This cover closes the electrics box of a floor-standing ankle trainer against fingers, wiping and small spills; 200 are needed a year, and it lies over mains parts. From the floor point under the lift pivot (x forward, y sideways, z up, in mm), it must enclose 22 mm tubes at y ±181, z 17, that end at x −83, and pass two upright plates, y 104.5 to 108.5 each side, which stand at x 10 to 62 and above z 83 widen back to x −20. It meets a front plate at x 62 to 63.5, whose top flange at z 67.5 has M3 threads at x 50, y ±60, and a rear tab leaning 3° forward, with M3 threads at x −147, y ±18, z 20; if someone steps on it, it may come down on a guard at z 67 and a post at z 66, and arms sweep above z 76.

The cover is a large, shallow shell, and at 200 a year one forming tool is enough. I form it from 4 mm flame-retardant ABS over a male tool, which sets the inside: the draw stretches the sheet to about 1.6 times its area, and so leaves the 2.5 mm drawn on average. The top stretches least and may come out up to 1.5 mm thicker, still under the arms. But the walls pay for it: the flat top is about two fifths of the area, and if it kept all 4 mm, the rest would average (2.5 − 0.4 × 4) / 0.6 = 1.5 mm, less than the 1.66 mm depth of the rear screws' countersinks. So the hot sheet is blown into a bubble before the tool rises into it, which evens out top and walls. The first cover has yet to be measured at the rear screws, where it needs at least 2 mm. The walls lean 3° to leave the tool, and the top edge has a 34 mm radius, so the sheet isn't drawn into sharp corners.

It runs from z 5 to 70, which stays under the arms, and is 396 mm wide, so the inside clears the tubes by about 3 mm along the sides and half a millimetre at their rear ends, where its corners curve in. The uprights' shoulders overhang to the rear, so it can't drop on from above. I leave the front open and cut two 6 mm slots back from it to x 6; the cover then slides on from behind, under the shoulders. Each slot stays open by 1 mm on both sides of its upright and 4 mm behind it, so a 1.5 mm rubber seal, slit to hug the upright, is glued over it to keep spills off the mains parts.

The ceiling lies at 67.5: on the front flange, 0.5 mm over the guard and 1.5 over the post. Over those two, a foot on top bends it only that far. Four countersunk M3 holes match the threads and leave a smooth face to wipe.

The model, in build123d:

```python
"""Base cover. The solid's z = 0 is its lower edge, 5 mm above the floor; x and y run from the lift pivot. HOOD_BOTTOM, HOOD_TOP and the screw places count from the floor."""

import math
from build123d import *

CLEAR = {3: 3.4, 4: 4.5, 5: 5.5, 6: 6.6, 8: 9}
SUNK_HEAD = 2.24  # ISO 10642 head across, in screw diameters
PLATE = 4  # all frame plates
HOOD_FRONT, HOOD_REAR, HOOD_SHOULDER_X, HOOD_HALF, HOOD_REAR_HALF = 67, -150, -100, 198, 70
HOOD_BOTTOM, HOOD_TOP, HOOD_WALL, HOOD_ROUND, HOOD_DRAFT = 5, 70, 2.5, 34, 3
HOOD_TOP_SCREWS, HOOD_REAR_SCREW_Y, HOOD_REAR_SCREW_UP = [(50, -60), (50, 60)], (-18, 18), 15
BRACKET_Y = 104.5


def sin(degrees):
    return math.sin(math.radians(degrees))


def cos(degrees):
    return math.cos(math.radians(degrees))


def tan(degrees):
    return math.tan(math.radians(degrees))


def filleted(corners, closed):
    """Lines and arcs through corners (x, y) or (x, y, radius)."""
    spots, runs = [Vector(c[0], c[1]) for c in corners], []
    for k, (corner, here) in enumerate(zip(corners, spots)):
        radius = corner[2] if len(corner) > 2 else 0
        if not radius:
            runs.append((here, None, here))
            continue
        back, on = (spots[k - 1] - here).normalized(), (spots[(k + 1) % len(spots)] - here).normalized()
        half = back.get_angle(on) / 2
        runs.append((here + back * (radius / tan(half)), here + (back + on).normalized() * (radius / sin(half) - radius), here + on * (radius / tan(half))))
    edges = []
    for k, (start, middle, end) in enumerate(runs):
        if middle is not None:
            edges.append(Edge.make_three_point_arc(start, middle, end))
        if (closed or k + 1 < len(runs)) and (runs[(k + 1) % len(runs)][0] - end).length > 1e-6:
            edges.append(Edge.make_line(end, runs[(k + 1) % len(runs)][0]))
    return Wire(edges)


def outline(corners):
    face = Face(filleted(corners, True))
    return face if face.normal_at().Z > 0 else -face


def both_sides(corners):
    """Half an outline, completed about the X axis."""
    return [*corners, *[(c[0], -c[1], *c[2:]) for c in reversed(corners)]]


def inset(face, by):
    wire = face.outer_wire().offset_2d(-by)
    return Face(wire) if Face(wire).normal_at().Z > 0 else -Face(wire)


def spun(profile):
    """The half section (radius, z) of a round piece, ready to revolve about Z."""
    return Plane.XZ * outline(profile)


def countersunk(d, depth):
    """A clearance hole for an ISO 10642 screw."""
    top, r = SUNK_HEAD * d / 2, CLEAR[d] / 2
    return Solid.revolve(spun([(0, 0), (top, 0), (r, r - top), (r, -depth), (0, -depth)]), 360, Axis.Z)


def hood_plan(front):
    return outline(both_sides([(front, HOOD_HALF), (HOOD_SHOULDER_X, HOOD_HALF, 45), (HOOD_REAR, HOOD_REAR_HALF, 120)]))


HOOD_REAR_WALL = Pos(HOOD_REAR + HOOD_WALL / cos(HOOD_DRAFT), 0, HOOD_BOTTOM) * Rot(0, HOOD_DRAFT, 0) * Plane(origin=(0, 0, 0), x_dir=(0, -1, 0), z_dir=(-1, 0, 0)).location
HOOD_REAR_SCREWS = [HOOD_REAR_WALL * Pos(y, HOOD_REAR_SCREW_UP) for y in HOOD_REAR_SCREW_Y]
HOOD_SCREWS = [*[Pos(*spot, HOOD_TOP) for spot in HOOD_TOP_SCREWS], *[place * Pos(0, 0, HOOD_WALL) for place in HOOD_REAR_SCREWS]]


def hood_body(wall):
    """The base cover's outside, or with wall the former inside it, running on past the open front."""
    plan = hood_plan(HOOD_FRONT + 60)
    with BuildPart() as body:
        extrude(inset(plan, wall) if wall else plan, amount=HOOD_TOP - HOOD_BOTTOM - wall)
        walls = lambda: body.faces().filter_by(lambda f: abs(f.normal_at().Z) < 0.5)
        draft(walls(), Plane.XY, HOOD_DRAFT)
        fillet(body.edges().group_by(Axis.Z)[-1].sort_by(Axis.X)[:-1], HOOD_ROUND - wall)
    return body.part


BRACKET_SLOT_FROM, BRACKET_SLOT_W = 8, 6

with BuildPart() as cover:
    add(hood_body(0))
    add(hood_body(HOOD_WALL), mode=Mode.SUBTRACT)
    split(bisect_by=Plane.YZ.offset(HOOD_FRONT), keep=Keep.BOTTOM)
    with BuildSketch(Plane.XY.offset(HOOD_TOP - HOOD_BOTTOM)):
        with Locations(*[(HOOD_FRONT, side * (BRACKET_Y + PLATE / 2)) for side in (-1, 1)]):
            SlotOverall(2 * (HOOD_FRONT - BRACKET_SLOT_FROM + 2), BRACKET_SLOT_W)
    extrude(amount=-2 * HOOD_WALL, mode=Mode.SUBTRACT)
    with Locations(*[Pos(0, 0, -HOOD_BOTTOM) * place for place in HOOD_SCREWS]):
        add(countersunk(3, HOOD_WALL + 1), mode=Mode.SUBTRACT)

result = cover.part
```
